- The core of a small plastic propeller on an underwater drone. It takes the nut's clamping force and passes the motor's torque to the plastic.
- Shaft: 4 mm, stepping down at a shoulder (the datum) to a 3 mm end with a flat 1.1 mm from the axis. That end is 14.5 mm long; its M3 thread starts 8 mm from the shoulder and takes a lock nut.
- The nut clamps with about 670 N.
- Propeller: glass-filled nylon, moulded round this part. Its hub is about 9.5 mm across and needs some 2 mm of plastic all round.
- Torque: 0.065 N m, in both directions.
- The propeller must come off by hand once the nut is undone.
- Runs in sea water. Four per drone, 8,000 a year.

On the shaft's narrow shoulder the nut's 670 N meet only about 5.7 mm², or some 117 MPa. Nylon would creep away under that and the nut would come loose, so a sleeve of 316 stainless takes the clamping alone. It is 9.5 mm long. The plastic hub is made shorter than that, so both steel ends stand proud of it.

The bore is D-shaped, and its flat takes the torque from the shaft. It tapers: close to the shaft at the shoulder, where it centres the propeller, and 0.12 mm clear all round at the nut, so the propeller pulls off by hand.

Outside, the ends are round, 4.4 mm across. The middle 6 mm is a hexagon of 4.8 mm across flats, which keys the nylon against turning, while its end faces keep it from sliding.

A tapered D bore and a hexagon are slow to machine at this size. Metal injection moulding gives both at once, parting at the middle of the hexagon.

The model, in build123d:

```python
"""Hub sleeve. The propeller is moulded round it. The nut's 670 N pass through steel alone, with 115 MPa on the shaft's shoulder."""

from build123d import *

SHAFT_END_D = 3
SHAFT_FLAT = 1.1
HUB_L = 9.5
CORE_D = 4.4
CORE_HEX = (4.8, 6)
BASE = (Align.CENTER, Align.CENTER, Align.MIN)


def shaft_section(play):
    with BuildSketch() as section:
        Circle(SHAFT_END_D / 2 + play)
        with Locations((SHAFT_FLAT + play, 0)):
            Rectangle(2, 4, align=(Align.MIN, Align.CENTER), mode=Mode.SUBTRACT)
    return section.sketch


def hub_bore():
    """With a flat that takes the torque; its narrow end stands on the shaft's shoulder."""
    with BuildPart() as body:
        extrude(Pos(Z=HUB_L) * shaft_section(0.12), amount=-HUB_L, taper=0.55)
    return body.part


def hub_core():
    with BuildPart() as body:
        Cylinder(CORE_D / 2, HUB_L, align=BASE)
        with BuildSketch(Plane.XY.offset(HUB_L / 2)):
            RegularPolygon(CORE_HEX[0] / 2, 6, major_radius=False)
        extrude(amount=CORE_HEX[1] / 2, both=True, taper=1)
    return body.part


with BuildPart() as body:
    add(hub_core())
    add(hub_bore(), mode=Mode.SUBTRACT)

result = body.part
```
